A sprung arm presses a glass slide into a fixed jaw on a microscope stage. Origin: the pivot's axis at the table's surface; x to the right along the slide, y away from the user.

The slide's free corner is at (28, -51). The pivot's 2.03 mm shank is fixed in the arm; its head hangs on the cap, with 0.03 mm of float. A fixed cap's rim, 14.8 to 17.5 mm in diameter, lies over the arm at z 1.25 and should keep it level. The spring, 25 to 41 N mm, pushes on a 2 mm dowel that stands in the arm at (1.05, -5.96).

The holder plate surrounds the pivot with a 17.8 mm hole. Its edges stop the arm: one runs radially at -37 degrees; the other is parallel to the 150 degree direction, 3 mm beside the pivot. The arm must swing from +3 to -30 degrees, opened by a finger on the left with 2 N.

A lens sweeps at z 1.3 over the slide area. Ethanol, oil; 2,000 yearly.

Between table and lens there is 1.3 mm, so the arm is flat 1 mm sheet, running 0.22 mm above the table. Stainless 304 stands oil and ethanol without a coating that would wear off. Laser cutting needs no press tool at 2,000 a year.

Around the pivot the arm is a 17.2 mm disc. It overlaps the cap's rim by 1.2 mm all round, which keeps a long thin arm level. A 2 mm hole takes the pivot and a 1.98 mm hole the dowel, both pressed in. These fits have only 0.02 to 0.03 mm of interference and the laser holds about 0.05 mm, so both holes are cut small and reamed.

The long part is curved. Its hollow edge presses on the slide's corner with a lever of 55 mm, so 25 N mm gives 0.45 N: enough to seat glass.

A tab 6 mm wide runs left and bends up by 25 degrees, 15 mm from the pivot, so that a finger finds it. Its side meets the plate at -30 degrees; the straight edge at -40 degrees meets the other stop after 3 degrees.

The part in OpenSCAD (millimetres):

```openscad
// Holder arm. The origin is the pivot's axis at the arm's underside, 0.22 mm above the table.
// SLIDE_CORNER (the corner in the jaw) and PIVOT share another origin, on the stage; only their difference counts.

$fn = 96;

HOLDER_T = 1;
SLIDE = [76, 26, 1];  // standard microscope slide
SLIDE_CORNER = [46, 13];
PIVOT = [-58, 38];
CAP_D = 17.5;
TAB_BEND = [15, 25];  // distance from the pivot, angle
COIL_R = 3;
COIL_WIRE = 0.7;
COIL_LEG = 5.5;
COIL_ANGLE = -36;
LEG_PIN = [COIL_R + COIL_WIRE / 2 + 1, COIL_LEG - 1.3];
TAB_RADIUS = 3;
TAB_LENGTH = 11;
TAB_WIDTH = 6;
TAB_CORNER = 2.5;
ARC_STEPS = 48;

function polar(r, angle) = r * [cos(angle), sin(angle)];

// Centre of the circle through three points.
function arc_centre(a, b, c) =
    let (u = b - a, v = c - a)
    a + [v[1] * (u * u) - u[1] * (v * v), u[0] * (v * v) - v[0] * (u * u)] / (2 * cross(u, v));

// Points of the arc from a through b to c, without a itself.
function arc(a, b, c) =
    let (
        m = arc_centre(a, b, c),
        r = norm(a - m),
        from = atan2(a[1] - m[1], a[0] - m[0]),
        to = atan2(c[1] - m[1], c[0] - m[0]),
        sweep = cross(b - a, c - a) > 0 ? (to - from + 720) % 360 : -((from - to + 720) % 360)
    )
    [for (i = [1 : ARC_STEPS]) m + polar(r, from + sweep * i / ARC_STEPS)];

// The holder's arm about its pivot, up to the bend of its tab; its hollow edge presses on the slide's corner.
module arm_flat() {
    corner = [SLIDE_CORNER[0] - SLIDE[0] - PIVOT[0], SLIDE_CORNER[1] - SLIDE[1] - PIVOT[1]];
    difference() {
        union() {
            polygon(concat(
                [[0, 0], polar(12.5, -40)],
                arc(polar(12.5, -40), corner, [38, -58]),
                arc([38, -58], [38.5, -60.5], [36, -61.5]),
                arc([36, -61.5], [9, -44], [-6, -3])
            ));
            circle(CAP_D / 2 - 0.15);  // runs on the cap's rim, which keeps the arm level
            translate([-TAB_BEND[0], -TAB_WIDTH / 2])
                square([TAB_BEND[0], TAB_WIDTH]);
        }
        circle(1);
        rotate(COIL_ANGLE)
            translate([LEG_PIN[0], -LEG_PIN[1]])
                circle(1.98 / 2);
    }
}

// Outline of the tab with its rounded end, running on past the bend.
module tab_flat() {
    hull() {
        for (side = [-1, 1])
            translate([TAB_CORNER - TAB_LENGTH, side * (TAB_WIDTH / 2 - TAB_CORNER)])
                circle(TAB_CORNER);
        translate([0, -TAB_WIDTH / 2])
            square([TAB_RADIUS + HOLDER_T, TAB_WIDTH]);
    }
}

// Side view of the bent strip about the centre of its bend; it starts 1 mm inside the arm.
module tab_side() {
    outer = TAB_RADIUS + HOLDER_T;
    bend = TAB_BEND[1];
    steps = 12;
    along = (TAB_LENGTH + 1) * [-cos(bend), sin(bend)];
    down = [-sin(bend), -cos(bend)];
    polygon(concat(
        [[1, -outer]],
        [for (i = [0 : steps]) let (a = bend * i / steps) outer * [-sin(a), -cos(a)]],
        [outer * down + along, TAB_RADIUS * down + along],
        [for (i = [steps : -1 : 0]) let (a = bend * i / steps) TAB_RADIUS * [-sin(a), -cos(a)]],
        [[1, -TAB_RADIUS]]
    ));
}

module tab() {
    translate([-TAB_BEND[0], 0, HOLDER_T + TAB_RADIUS])
        intersection() {
            rotate([90, 0, 0])
                linear_extrude(TAB_WIDTH + 2, center = true)
                    tab_side();
            rotate([0, TAB_BEND[1], 0])
                translate([0, 0, -TAB_RADIUS - HOLDER_T - 1])
                    linear_extrude(TAB_RADIUS + HOLDER_T + 1)
                        tab_flat();
        }
}

union() {
    linear_extrude(HOLDER_T)
        arm_flat();
    tab();
}
```
